A panel gripper's body, 48.5 x 42 mm, has to be carried 17.5 mm above the press tooling. From the centre of the tooling face, four M6 tooling screws sit on 35 x 58 mm, and four M6 x 20 cap screws enter from below into the body's threads on 35 x 29 mm, 12.3 mm deep; the body is centred by its 35 mm mouth, whose first 1 mm is a lead-in at 20° to the axis, and where a circlip lies 1.6 mm in. A side load of 890 N acts 169 mm above the tooling, along the 35 mm direction, in an oily press shop; the space is 105 x 80 mm and 1,500 are needed a year.

The load tips the plate on the tooling with 890 × 169 = 150 N m. Tilting about the plate's edge, the two far tooling screws carry about 1.75 kN each, which M6 takes easily; the body's screws have a shorter lever and carry less. I mill the plate from 6061-T6 flat bar and leave it bare; nothing here slides or wears.

It is 48.5 mm wide like the body, and 70.5 mm long, which leaves 2.9 mm of metal outside the 6.7 mm tooling holes. The body screws sit in counterbores 6.5 mm deep, so their 6 mm heads stay below the tooling face. That leaves 11 mm under the heads and puts 9 mm of screw into the body.

A round pilot of 34.9 mm centres the body. It stands 1.3 mm high and stops 0.3 mm short of the circlip. Its rim has a 0.4 mm chamfer to find the mouth. That leaves 0.9 mm at full size, which ends just inside the mouth's lead-in, so the body can sit 0.09 mm off centre rather than 0.05 mm; the screws' holes alone would allow 0.3 mm.

The part in OpenSCAD (millimetres):

```openscad
// Rear plate.

$fn = 96;

M6_CLEAR = 6.6;
M6_COUNTERBORE = 11;  // for ISO 4762 heads
LEAD = 0.4;  // lead-in chamfers
BODY_W = 48.5;
REAR_PITCH_X = 35;
REAR_PITCH_Y = 29;
BASE_T = 17.5;
BASE_L = 70.5;
BASE_HOLE_D = 6.7;
BASE_PITCH_Y = 58;
BASE_COUNTERBORE_L = 6.5;
PILOT_D = 34.9;  // centres the body
PILOT_L = 1.3;
eps = 0.01;

module at_corners(pitch_x, pitch_y) {
    for (sx = [-1, 1], sy = [-1, 1])
        translate([sx * pitch_x / 2, sy * pitch_y / 2, 0])
            children();
}

module pilot() {
    r = PILOT_D / 2;
    rotate_extrude()
        polygon([
            [0, -eps],
            [r, -eps],
            [r, PILOT_L - LEAD],
            [r - LEAD, PILOT_L],
            [0, PILOT_L]
        ]);
}

module base_hole() {
    translate([0, 0, -eps])
        cylinder(d = BASE_HOLE_D, h = BASE_T + 2 * eps);
}

module rear_screw_hole() {
    translate([0, 0, -eps]) {
        cylinder(d = M6_CLEAR, h = BASE_T + 2 * eps);
        cylinder(d = M6_COUNTERBORE, h = BASE_COUNTERBORE_L + eps);
    }
}

difference() {
    union() {
        translate([-BODY_W / 2, -BASE_L / 2, 0])
            cube([BODY_W, BASE_L, BASE_T]);
        translate([0, 0, BASE_T])
            pilot();
    }
    at_corners(REAR_PITCH_X, BASE_PITCH_Y)
        base_hole();
    at_corners(REAR_PITCH_X, REAR_PITCH_Y)
        rear_screw_hole();
}
```
